To trim the vacuum in a laboratory manifold, or to end it, the operator unscrews a small cap and lets air in. Design the fixed body that carries this cap and leads the air into the valve block.

- Block: polypropylene, with an Rp1/8 port tapped 8.4 mm deep. The joint must be airtight and tightened with a spanner.
- Cap: polypropylene. When shut, its open end stands 14.5 mm out from the port's mouth.
- Inside the cap, from that end: M10 x 0.75 thread to 6 mm; four 2 mm air vents at 7; a 30° cone from 8.2 mm diameter at 8.2 to 6.6 mm at 11.1; then a blind 6.6 mm bore to 18.2.
- An O-ring of 5 x 1 mm rubs in that bore and holds the cap's setting.
- The cone is the cap's stop and shuts off the air. Flow must rise gently over two turns.
- 68 kPa of vacuum; solvent vapour and splashes; 5 to 40 °C.
- 1,000 a year.

The body needs a spanner grip, two threads and a true cone in a small space. I saw it from 12.7 mm hexagon bar in 316 stainless and turn both ends. The steel stands the vapour, and its cone keeps its shape against the plastic cap.

An R1/8 taper stud, taped, seals in the block. The hexagon is 11.5 mm long and fits between block and cap.

Beyond the M10 x 0.75 thread, a 30° cone runs from 8 to 6.4 mm. One turn opens it by only 0.75 x sin 15° = 0.19 mm, where a 90° cone would open 0.53. Behind the cone, a 5 mm waist gathers the air, and a 2 mm hole drilled right across takes it to the bore.

The O-ring's groove is also 5 mm in diameter. It leaves 0.8 mm for the 1 mm cord, a squeeze of 20%. The nose ends 0.7 mm short of the cap's floor, so the cone stops the cap.

The bore is 4.5 mm through stud and hexagon, but 3 mm in the nose. At 4.5 the waist's wall would be 0.25 mm; at 3 it is 1 mm.

The model, in build123d:

```python
"""Bleed body. Lengths run outward from the inner face of its hexagon, which stands 2 mm out from the port's mouth."""

from math import cos, radians, tan
from build123d import *

EDGE = 0.5  # chamfer on turned ends
RELIEF_W = 1.6  # default width of a groove; each groove here gives its own
POINT = 118  # drill point
GLAND_PLAY = 0.2
FINE_PITCH = 0.75
PIPE_D = 9.73
PIPE_TAPER, PIPE_GAUGE = 1 / 16, 4  # the male thread has its full size this far from its end
BLEED_AF = 12.7
BLEED_HEX = 11.5
BLEED_STUD = 8.5
BLEED_THREAD, BLEED_THREAD_END, BLEED_END = 10, 18, 30  # M10 x 0.75
BLEED_BORE, STUD_BORE = 3, 4.5
BLEED_CONE_D, BLEED_CONE_Z, BLEED_ANGLE, BLEED_WAIST = 8, 21, 30, 2.65
BLEED_ORING = 5
BLEED_GROOVE = 1.3
BLEED_ORING_Z = 28.3
BLEED_GLAND = 6.6
VENT_D = 2


def section(*points):
    """Half section of a round piece, from (diameter, z) points."""
    with BuildSketch(Plane.XZ) as half:
        with BuildLine():
            Polyline([(d / 2, z) for d, z in points], close=True)
        make_face()
    return half.sketch.face()


def point_depth(d, angle=POINT):
    return d / 2 / tan(radians(angle / 2))


def groove(d, z, width=RELIEF_W):
    """What a grooving tool takes, down to diameter d, from z upward."""
    return section((d, z), (2 * d, z), (2 * d, z + width), (d, z + width))


def root(d, pitch):
    return d - 1.3 * pitch


def pipe_profile(length):
    """A male taper thread, from its end at z = -length up to z = 0."""
    end = PIPE_D - PIPE_TAPER * PIPE_GAUGE
    return [(end - 2 * EDGE, -length), (end + PIPE_TAPER * EDGE, EDGE - length), (end + PIPE_TAPER * length, 0)]


HEX_CORNERS = BLEED_AF / cos(radians(30))
HEX_CHAMFER = (HEX_CORNERS - BLEED_AF) / 2
BLEED_LAND = BLEED_GLAND - GLAND_PLAY
BLEED_WAIST_Z = BLEED_CONE_Z + point_depth(BLEED_CONE_D - BLEED_LAND, BLEED_ANGLE)
BLEED_HOLE_Z = BLEED_WAIST_Z + BLEED_WAIST / 2
STUD_PROFILE = [*pipe_profile(BLEED_STUD), (BLEED_AF - EDGE, 0), (HEX_CORNERS + EDGE, HEX_CHAMFER + EDGE)]
NOSE_PROFILE = [(BLEED_LAND - EDGE, BLEED_END), (BLEED_LAND, BLEED_END - EDGE), (BLEED_LAND, BLEED_WAIST_Z), (BLEED_CONE_D, BLEED_CONE_Z),
                (BLEED_CONE_D, BLEED_THREAD_END), (BLEED_THREAD - 2 * EDGE, BLEED_THREAD_END), (BLEED_THREAD, BLEED_THREAD_END - EDGE),
                (BLEED_THREAD, BLEED_HEX), (BLEED_AF - EDGE, BLEED_HEX), (HEX_CORNERS + EDGE, BLEED_HEX - HEX_CHAMFER - EDGE)]
BLEED_GROOVES = [(BLEED_ORING, BLEED_ORING_Z - BLEED_GROOVE / 2, BLEED_GROOVE), (BLEED_ORING, BLEED_WAIST_Z, BLEED_WAIST),
                 (root(BLEED_THREAD, FINE_PITCH), BLEED_HEX, BLEED_GROOVE)]

with BuildPart() as body:
    with BuildSketch(Plane.XY.offset(-BLEED_STUD)):
        RegularPolygon(BLEED_AF / 2, 6, major_radius=False)
    extrude(amount=BLEED_STUD + BLEED_END)
    revolve(section((STUD_BORE, -BLEED_STUD), *STUD_PROFILE, *reversed(NOSE_PROFILE), (BLEED_BORE, BLEED_END),
                    (BLEED_BORE, BLEED_HEX + point_depth(STUD_BORE - BLEED_BORE)), (STUD_BORE, BLEED_HEX)), Axis.Z, mode=Mode.INTERSECT)
    revolve([groove(*sizes) for sizes in BLEED_GROOVES], Axis.Z, mode=Mode.SUBTRACT)
    with Locations(Plane.XZ * Pos(0, BLEED_HOLE_Z)):
        Hole(VENT_D / 2)

result = body.part
```
